Oil has to climb from the bottom of a lubricator's bowl to its metering valve. At the top it leaves through a barbed tail, Ø3.24 with a Ø3.7 barb and 6 mm long, below a shoulder that is the datum. A suction strainer with an equal barbed tail hangs on the lower end and adds 7 mm. Off to one side by 4.5 mm, on the bowl's axis, a Ø8.6 valve boss rises to 88.5 mm below the datum, and the Ø6 strainer partly overlaps it. The bowl's floor is at 95 mm. Pressure is nearly equal inside and out; the oil is mineral, up to 45 °C. Yearly need: 20,000.

A plain length of stock tube is enough: with no pressure difference worth counting, it only has to stay on its barbs and resist oil. PA6 tube, 5 mm outside and 3 mm inside, does both, and needs just a saw cut at each end.

The length is 80 mm. With the strainer that reaches 87 mm below the datum and clears the valve boss by 1.5 mm. The last 8 mm of oil above the floor stay in the bowl.

The 3 mm bore grips the Ø3.24 tails by stretching 8%, and 23% where it passes over the barb. The 1 mm wall gives that grip its force. Whether the ends bear the stretch without cracking over the years is to be tested.

CAD program (OpenSCAD, mm):

```openscad
// Riser.

$fn = 96;

RISER_L = 80;

bore = 3;
outside = 5;
z0 = -RISER_L;
z1 = 0;

eps = 0.01;

difference() {
    translate([0, 0, z0])
        cylinder(d = outside, h = z1 - z0);
    translate([0, 0, z0 - eps])
        cylinder(d = bore, h = z1 - z0 + 2 * eps);
}
```
